A sealed battery of 1.45 kg, 90 mm long, 70 mm wide and 101 mm high, stands upright in a lifter that is knocked in use and laid over in transport. Hold it down and keep it from shifting lengthwise; a tray already holds it sideways. Two M6 screws enter the tray from above on the battery's long centre line, 63 mm either side of its middle. The terminals on top, 7 mm across, stand 25 mm either side of that line and must not be shorted. Foam pads 4 mm thick go between metal and battery and should be squeezed to 3 mm. 200 a year.

A hoop over the battery, lengthwise, does both jobs with one strip. It leaves 3 mm for the squeezed foam at each end and on top, so it is 96 mm wide and 104 mm high inside. The foam then takes up the battery's tolerance, and nothing rattles.

The terminals decide the width. Their inner edges are 21.5 mm from the centre line, and a strip 25 mm wide reaches only 12.5, which leaves 9 mm of air on each side.

I use 1.5 mm galvanised sheet, laser-cut and folded, since it needs no coating afterwards. The feet turn outward by 26 mm, so the 6.6 mm holes at ±63 mm lie clear of the battery and a key reaches the screws from above. The feet are folded first. The last leg can't be folded on the press brake, even with an ordinary gooseneck punch, because the hoop closes round the tool: at 90° the first leg, 104 mm long on a back of 96 mm, crosses the punch's centre line 96 × √2 = 136 mm above its tip, where the shank or the ram is. So the last leg is bent by hand over a steel block 96 mm wide, its edges rounded to 1.5 mm, with the back clamped to it. At 300 MPa the strip takes only 300 × 25 × 1.5² / 4 = 4200 Nmm, or about 40 N at the leg's end.

CAD program (CadQuery, mm):

```python
"""Battery strap."""

import cadquery as cq

SIDES = (-1, 1)
CLEAR = {3: 3.4, 4: 4.5, 6: 6.6, 8: 9, 10: 11}
STRAP_T = 1.5
STRAP_W = 25
STRAP_FOOT = 26
STRAP_SCREW_Y = 63
BATTERY = (70, 90, 101)
PAD_GAP = 3
STRAP_HALF = BATTERY[1] / 2 + PAD_GAP
STRAP_H = BATTERY[2] + PAD_GAP

half, top, t = STRAP_HALF, STRAP_H, STRAP_T
foot_end = half + STRAP_FOOT

# The section of the folded sheet, with sharp corners
part = (
    cq.Workplane("YZ")
    .polyline([
        (-foot_end, 0), (-half, 0), (-half, top), (half, top), (half, 0), (foot_end, 0),
        (foot_end, t), (half + t, t), (half + t, top + t),
        (-half - t, top + t), (-half - t, t), (-foot_end, t),
    ])
    .close()
    .extrude(STRAP_W / 2, both=True)
)

# Bends: inside radius t, outside radius 2 * t
for y, z, r in [(half, 0, 2 * t), (half + t, t, t), (half, top, t), (half + t, top + t, 2 * t)]:
    corners = cq.selectors.BoxSelector((-1, -y - 0.1, z - 0.1), (1, y + 0.1, z + 0.1))
    part = part.edges(corners).fillet(r)

# Screw holes in the feet
screws = (
    cq.Workplane("XY")
    .pushPoints([(0, s * STRAP_SCREW_Y) for s in SIDES])
    .circle(CLEAR[6] / 2)
    .extrude(STRAP_T)
)

result = part.cut(screws)
```
